Between two wheel axles of a pipe crawler, 95 mm apart, a gear has to pass on the drive so that both wheels turn the same way at the same speed. Each axle carries a 38-tooth spur gear of module 1.25, and the new gear's centre lies midway, 47.5 mm from both. Measured from the floor of the gear pocket, the axle gears' teeth lie from 1.0 to 6.5 mm and the cover's face is at 7.0 mm. The pocket's wall is 25.6 mm from the centre. The gear turns on a bronze bush, 12 mm outside and 8 mm long, which has to stay fixed in it. The bush runs between the cover and a recess in the pocket's floor, 13 mm wide and 1.2 mm deep. Peak torque is 4.5 N m either way, at up to 80 rpm in grease; 600 are needed a year.

The centre distance fixes the teeth: 2 × 47.5 / 1.25 − 38 = 38. The tips then measure 50 mm and clear the pocket by 0.6 mm. A face of 5.5 mm matches the axle gears and leaves 0.5 mm to the cover.

At the peak a tooth carries 4.5 / 0.02375 = 190 N. That is about 72 MPa at the root, reversed at every turn because an idler is loaded on both flanks, and some 570 MPa of contact pressure. Hardened 42CrMo4 carries both with room to spare.

The blank is a plain turned disc without a hub, since the bush is longer than the gear and takes the end thrust. It is hobbed soft and hardened to 48 HRC; then the 12 mm bore is ground, so that the bush presses in true. A 0.4 mm chamfer on one side leads it in.

The part in CadQuery (millimetres):

```python
"""Idler gear. z points toward the cover; z = 0 lies 17.5 mm under the floor of the gear pocket."""

import math
import cadquery as cq

LEAD = 0.4  # lead-in chamfer
GEAR_MODULE, GEAR_TEETH, GEAR_BACKLASH = 1.25, 38, 0.1
GEAR_Z = 18.5
GEAR_FACE = 5.5
BORE = 12


def polar(r, angle):
    return r * math.cos(angle), r * math.sin(angle)


def flank_angle(module, teeth, backlash, r):
    """Half the angle of a 20 degree involute tooth at radius r."""
    pressure, pitch_r = math.radians(20), module * teeth / 2
    roll = math.acos(min(1, pitch_r * math.cos(pressure) / r))
    return (math.pi * module / 2 - backlash) / (2 * pitch_r) + math.tan(pressure) - pressure - math.tan(roll) + roll


def gear_outline(module, teeth, backlash, z):
    """Involute teeth, the first on +x."""
    pitch_r = module * teeth / 2
    top, root = pitch_r + module, pitch_r - 1.25 * module
    low = max(pitch_r * math.cos(math.radians(20)), root + 0.3 * module)
    flank = [(r, flank_angle(module, teeth, backlash, r)) for r in (low, (2 * low + top) / 3, top)]
    foot, step = flank[0][1] + 0.12 * module / root, 2 * math.pi / teeth
    outline = cq.Workplane("XY", origin=(0, 0, z)).moveTo(*polar(root, -foot))
    for a in (k * step for k in range(teeth)):
        rising = [polar(r, a - half) for r, half in flank]
        falling = [polar(r, a + half) for r, half in flank[::-1]]
        outline = (
            outline.lineTo(*rising[0])
            .threePointArc(rising[1], rising[2])
            .threePointArc(polar(top, a), falling[0])
            .threePointArc(falling[1], falling[2])
            .lineTo(*polar(root, a + foot))
            .lineTo(*polar(root, a + step - foot))
        )
    return outline.close()


result = (
    gear_outline(GEAR_MODULE, GEAR_TEETH, GEAR_BACKLASH, GEAR_Z)
    .extrude(GEAR_FACE)
    .faces(">Z")
    .workplane(origin=(0, 0, 0))
    .hole(BORE)
    .faces(">Z")
    .edges(cq.selectors.NearestToPointSelector((0, 0, GEAR_Z + GEAR_FACE)))
    .chamfer(LEAD)
)
```
